In the oil separator of a helium compressor, gas flows outward through a wound glass-felt tube, 36 mm outside, 12 mm inside and 136 mm long when free. We need the plate that closes each end of this felt and keeps it squeezed by 4 to 5 mm. Felt and plates slide onto a core tube of 12 mm outside diameter, which stands out 134 mm from a boss with a 21 mm face; a 16 mm washer is bolted against the core's free end. A drain pipe of 3.18 mm runs alongside, its axis 21.5 mm from the core's. The gas carries oil mist at up to 93 °C, and the vessel is welded shut for life. Each separator takes two plates, so 600 a year.

The plate must cover the felt's end completely, or oily gas slips round it. A 38 mm disc overhangs the 36 mm felt by 1 mm all round and still passes the drain pipe with 21.5 − 1.6 − 19 = 0.9 mm to spare.

The bore is 12.2 mm, so the plate slides over the 12 mm core, and the 16 mm washer overlaps it by 1.9 mm on each side. At 1.2 mm thick, two plates leave 134 − 2.4 = 131.6 mm for the felt, which squeezes it by 4.4 mm. The lower plate then ends flush with the core. The washer stops on the core, so the squeeze doesn't depend on how hard the bolt is tightened.

I use stainless steel 304 because it needs no coating that could flake into the gas. Laser cutting suits 600 flat rings a year without a die, and tumbling takes off the burrs. Both ends take the same plate.

The part in build123d (millimetres):

```python
"""Element plate."""

from build123d import *

THIN = 1.2
CORE_D = 12
ELEMENT_D = 38


def turned(profile, flats=None, sides=6):
    """A profile of (diameter, z) revolved, from round bar or from bar with flats."""
    with BuildPart() as part:
        with BuildSketch(Plane.XZ):
            Polygon(*[(d / 2, z) for d, z in profile], align=None)
        revolve(axis=Axis.Z)
        if flats:
            with BuildSketch():
                RegularPolygon(flats / 2, sides, major_radius=False, rotation=45 * (sides == 4))
            extrude(amount=60, both=True, mode=Mode.INTERSECT)
    return part.part


d = ELEMENT_D
z0 = 0
z1 = THIN
bore = CORE_D + 0.2

result = turned([(bore, z0), (d, z0), (d, z1), (bore, z1)])
```
